- With this a gloved finger pulls open a freezer drawer. It hangs flat when idle, swings up 90 degrees to be pulled, and falls back by itself.
- Datum: drawer's underside, front face, mid-plane.
- Two lugs on the front, 11 mm wide, centred 44.5 mm from the mid-plane. Their eyes have a 2 mm radius, centred 24.5 mm up and 2.2 mm off the front.
- Card holder between them: edges 36 mm from the mid-plane, lower edge at 7 mm, 2 mm thick.
- The shelf surface is at 0; the frame's sides are 67.8 mm from the mid-plane.
- Finger room when raised: at least 15 mm.
- Load: 100 N at the middle, straight out.
- -80 to 121 °C, wet cleaning.
- 5,000 a year.

Bent wire folds flat and needs no separate hinge pin: its own ends turn in the lugs. A diameter of 3.5 mm leaves 0.25 mm between the wire and the eyes' curve.

The U is 110 mm wide and drops 21 mm, on its centre line. Hanging, the bar passes 1.75 mm below the card holder. Raised, it leaves 21 + 2.2 - 1.75 - 2 = 19.4 mm for the finger.

Pulled at the middle with 100 N, the bar sees at most 50 x 50 / 4.21 mm³ = 594 MPa. Soft stainless wire would bend, so this is hard-drawn 301. Such wire needs wide bends, with an inside radius of one diameter.

Those bends could wedge in the lugs if the handle slid sideways. The ends therefore reach in to 36.5 mm from the mid-plane, where a tip butts on the card holder after 0.5 mm.

A CNC wire bender makes the four bends in one plane; tumbling rounds the cut tips.

The part in build123d (millimetres):

```python
"""Handle. A wire bail that hangs from the y axis."""

from build123d import *

WIRE = 3.5
HOLDER_W = 72
HANDLE_W, HANDLE_DROP = 110, 21  # on the wire's centre line
HANDLE_R = 1.5 * WIRE  # hard wire bends no tighter
TIP_Y = HOLDER_W / 2 + 0.5  # the tips butt on the label holder before these wide bends can wedge in the lugs

leg = HANDLE_W / 2
with BuildPart() as handle:
    with BuildLine(Plane.YZ) as path:
        FilletPolyline((-TIP_Y, 0), (-leg, 0), (-leg, -HANDLE_DROP), (leg, -HANDLE_DROP), (leg, 0), (TIP_Y, 0), radius=HANDLE_R)
    with BuildSketch(Plane.XZ.offset(TIP_Y)):
        Circle(WIRE / 2)
    sweep(path=path.line)

result = handle.part
```
